A strapped-on battery of 950 g must not slide on the flat deck of a quadcopter, nor rest on screw heads. This pad lies between the two.

- Deck: 33 mm wide between its posts. x runs left from the middle, y aft.
- Button heads, 5.7 mm across and 1.65 mm high, stand at (±10, -87.5), (±10, -3) and (-12.5, 75.5). An antenna's foot covers the left rear corner from y = 71.8 aft.
- Two strap slots pass through the deck at x = ±2.5 to ±8, y = 33 to 53.5; keep them open.
- The battery presses with up to 52 N.
- -10 to 40 °C, outdoors. Quantity: 12,000 a year.

Grip and a little give call for rubber: chloroprene, which bears weather, stuck to the deck by an adhesive back. Its outline is flat and has no fine detail, so a steel-rule die cuts it from strip.

The thickness follows from the screw heads. At 2 mm the pad stands 0.35 mm above them. The load of 52 N over some 3,500 mm² is only 0.015 MPa, so that margin stays.

The pad is 32 mm wide and runs from y = -84 to 70.5, with slanted ends that clear the front and rear heads. Open notches, 7.4 mm wide, go round the middle pair and leave 0.85 mm beside each head. The pair of slots over the deck's strap slots runs from y = 20.5 to 65.5, longer than the opening below, so the pad need not be placed exactly fore and aft. Four more pairs of slots lie over solid deck.

The part in build123d (millimetres):

```python
"""Battery pad."""

from build123d import *

PAD_T = 2
SLOT_X = 2.5
SLOT_W = 5.5
SLOT_SKEW = 2.5
SLOT_CORNER = 1.2
PAD_SLOTS = [(-75.5, -69.5), (-64.5, -46.5), (-41.5, -21), (9.5, 15), (20.5, 63)]
PAD_EDGE = [(0, -84, 2), (16, -76, 2), (16, -9.5, 1), (12.5, -6.7, 1), (6.3, -6.7, 3.6), (6.3, 0.7, 3.6), (12.5, 0.7, 1), (16, 4.5, 1), (16, 63, 2), (6, 70.5, 2)]


def whole(half):
    """A symmetric outline from the corners of its left half."""
    return [*half, *((-x, y, r) for x, y, r in reversed(half) if x)]


def outline(corners, plane=Plane.XY):
    """A face from corners (x, y) or (x, y, radius)."""
    with BuildSketch(plane) as sketch:
        Polygon(*[c[:2] for c in corners], align=None)
        for x, y, r in (c for c in corners if len(c) > 2 and c[2]):
            fillet(sketch.vertices().sort_by_distance((x, y, 0))[0], r)
    face = sketch.sketch.face()
    return face if face.normal_at().dot(plane.z_dir) > 0 else -face


def slot_corners(span, corner):
    (y0, y1), x0, x1 = span, SLOT_X, SLOT_X + SLOT_W
    return [(x0, y0, corner), (x1, y0 + SLOT_SKEW, corner), (x1, y1 + SLOT_SKEW, corner), (x0, y1, corner)]


def deck_slots(spans, corner):
    with BuildSketch() as slots:
        for span in spans:
            add(outline(slot_corners(span, corner)))
        mirror(about=Plane.YZ)
    return slots.sketch


with BuildPart() as part:
    with BuildSketch():
        add(outline(whole(PAD_EDGE)))
        add(deck_slots(PAD_SLOTS, SLOT_CORNER), mode=Mode.SUBTRACT)
    extrude(amount=PAD_T)

result = part.part
```
